The wheel hub of a small sumo robot joins a gearmotor to a silicone tyre, 33 mm across and 20 mm wide, that is cured round it in a mould which must locate the hub's angle. The motor shaft is 3 mm in diameter, 2.5 mm over its flat, and stands 9.3 mm out of the gearbox face; the flat starts 1 mm from that face. A boss round the shaft, 3.9 mm across, stands 0.6 mm out of the face. A bracket round the gearbox fits within an 18.7 mm circle about the shaft. The hub has room from 10.5 mm inboard of the gearbox face to 13 mm outboard, and the tyre's centre should lie close to that face to spare the plain bushes. Stall torque is 0.118 N m. It must come off for service; 1,200 a year.

A 20 mm tyre centred near the gearbox face has to surround the gearbox. So the hub is a cup: a pocket 23 mm across and 10.5 mm deep clears the bracket by about 2 mm, and its floor stays 1 mm off the gearbox face and 0.4 mm off the boss. Turned 6061 aluminium allows the 1.8 mm wall, holds a thread and needs no tool.

The 3 mm bore takes in 8.3 mm of shaft. An M4 thread, 13.5 mm from the inner end, takes a set screw on the flat. At stall the screw resists about 0.118 / 0.0011 = 107 N at the flat's edge, which is light for M4. The thread's mouth is countersunk so that a mould pin can seal it.

Two grooves, 2 mm wide and 0.7 mm deep, keep the tyre from walking sideways; 1.1 mm of wall remains under them. But the grooves run right round, and silicone does not bond to bare aluminium: alone, they would leave nothing to keep the tyre from creeping round the hub under the 0.118 / 0.0133 = 8.9 N of a stall. So a straight knurl of 104 teeth, 0.8 mm in pitch and 0.4 mm deep, runs from 1 to 10 mm from the inner end, short of the set screw. Over the 5 mm of length that the grooves leave it, its teeth press on the silicone with 8.9 / (104 x 5 x 0.4) = 0.04 N/mm2, which is little. It is made before the pocket is bored, while the blank is still solid. Six blind 3.7 mm holes in the outer face give the mould's pins a place to set the angle.

The part in CadQuery (millimetres):

```python
"""Hub. Z runs outward along the shaft from the hub's inner end, which lies 9.5 mm inboard of the gearbox face."""

from math import radians, tan
import cadquery as cq

SHAFT_D = 3
TYRE_W = 20
HUB_D, HUB_PROUD, HUB_CHAMFER = 26.6, 0.8, 0.3
HUB_L = TYRE_W + HUB_PROUD
HUB_HOLES, HUB_HOLE_D, HUB_HOLE_CIRCLE = 6, 3.7, 15.5
HUB_HOLE_DEPTH, DRILL_POINT = 5, 140
HUB_POCKET_D = 23
HUB_POCKET_L = 10.5
GROOVES, GROOVE_W, GROOVE_DEPTH = (3, 8), 2, 0.7  # they key the tyre
KNURL, KNURL_TEETH, KNURL_DEPTH = (1, 10), 104, 0.4  # it keeps the tyre from creeping round the hub, and ends short of the set screw
SET_SCREW_D = 4
SET_SCREW_AT = 13.5
SET_SCREW_CORE, TAP_END, CORE_END = 3.3, 0.3, -0.8  # thread and core hole end so far from the axis
SET_SCREW_MOUTH = 4.4  # countersink, in which the tyre mould's side pin seats

cone = 1 / tan(radians(DRILL_POINT / 2))

hub = (
    cq.Workplane("XY")
    .circle(HUB_D / 2)
    .circle(SHAFT_D / 2)  # H7, for the gearmotor's 3 mm D shaft
    .extrude(HUB_L)
    .cut(cq.Workplane("XY").circle(HUB_POCKET_D / 2).extrude(HUB_POCKET_L))
    .edges("%CIRCLE")
    .filter(lambda e: abs(e.Center().z - HUB_POCKET_L) > 0.01 or e.radius() < SHAFT_D)
    .chamfer(HUB_CHAMFER)
)

grooves = (
    cq.Workplane("XZ")
    .pushPoints([(HUB_D / 2, z) for z in GROOVES])
    .rect(2 * GROOVE_DEPTH, GROOVE_W)
    .revolve(360, (0, 0, 0), (0, 1, 0))
)

drill = (
    cq.Workplane("XZ")
    .polyline([
        (0, -HUB_HOLE_DEPTH - cone * HUB_HOLE_D / 2),
        (HUB_HOLE_D / 2, -HUB_HOLE_DEPTH),
        (HUB_HOLE_D / 2, -HUB_CHAMFER / 2),
        (HUB_HOLE_D / 2 + HUB_CHAMFER / 2, 0),
        (0, 0),
    ])
    .close()
    .revolve(360, (0, 0, 0), (0, 1, 0))
    .val()
)
hub_holes = (
    cq.Workplane("XY", origin=(0, 0, HUB_L))
    .polarArray(HUB_HOLE_CIRCLE / 2, 0, 360, HUB_HOLES)
    .eachpoint(lambda loc: drill.moved(loc), True)
)

set_screw = (
    cq.Workplane("XY", origin=(0, 0, SET_SCREW_AT))
    .polyline([
        (0, CORE_END - cone * SET_SCREW_CORE / 2),
        (SET_SCREW_CORE / 2, CORE_END),
        (SET_SCREW_CORE / 2, TAP_END),
        (SET_SCREW_D / 2, TAP_END),
        (SET_SCREW_D / 2, (HUB_D - SET_SCREW_MOUTH + SET_SCREW_D) / 2),
        (SET_SCREW_MOUTH / 2 + 1, HUB_D / 2 + 1),
        (0, HUB_D / 2 + 1),
    ])
    .close()
    .revolve(360, (0, 0, 0), (0, 1, 0))
)

knurl = (
    cq.Workplane("XY", origin=(0, 0, KNURL[0]))
    .polarArray(HUB_D / 2, 0, 360, KNURL_TEETH)
    .polygon(4, 2 * KNURL_DEPTH)  # its inner corner cuts a 90 degree V
    .extrude(KNURL[1] - KNURL[0])
)

result = hub.cut(grooves).cut(hub_holes).cut(set_screw).cut(knurl)
```
